Four bushings lead three phases and neutral, up to 1443 A each, through the 10 mm structural-steel cover of an oil-filled transformer. The cover needs an insert round them that does not heat up in the stems' alternating field. The bushings stand in one row at 195 mm pitch, each through a 70 mm hole, and clamp the insert between a 114 mm porcelain foot above and a 104 mm one below. From the row's centre line there are 95 mm to the stiffener in the tank's neck on one side and 125 mm to the nearest fitting on the other. The joint must hold oil at 20 kPa outdoors; yearly need, 500.

A closed ring of magnetic steel round a single stem would carry its alternating flux and heat up. So the metal between and around the holes is non-magnetic stainless steel 304. Round the whole row the four currents sum to zero, and the cover beyond can stay structural steel.

One plate takes all four holes. It is 735 mm long and 150 mm wide, which leaves 40 mm of stainless beside each hole and puts the weld 18 mm outside the bushing's foot, clear of its gasket. At 10 mm it matches the cover, so a butt weld can be dressed flush on both faces.

The corners have a 30 mm radius, so that the weld runs round them without a stop. The plate is flat and laser-cut, holes included.

The part in OpenSCAD (millimetres):

```openscad
// LV plate. Non-magnetic, so that no ring of iron closes round one LV stem and heats up. It is butt welded into the cover with 309L wire.
//
// The bevels that the welder grinds on both edges are left out

$fn = 96;

cover_t = 10;
lv_pitch = 195;
lv_hole = 70;
lv_plate_w = 150;
lv_plate_r = 30;
lv_plate_l = 3 * lv_pitch + lv_plate_w;
lv_ys = [for (k = [0:3]) (k - 1.5) * lv_pitch];  // a, b, c, neutral

module rounded_rectangle(w, l, r) {
    offset(r = r)
        square([w - 2 * r, l - 2 * r], center = true);
}

linear_extrude(height = cover_t)
    difference() {
        rounded_rectangle(lv_plate_w, lv_plate_l, lv_plate_r);
        for (y = lv_ys)
            translate([0, y])
                circle(d = lv_hole);
    }
```
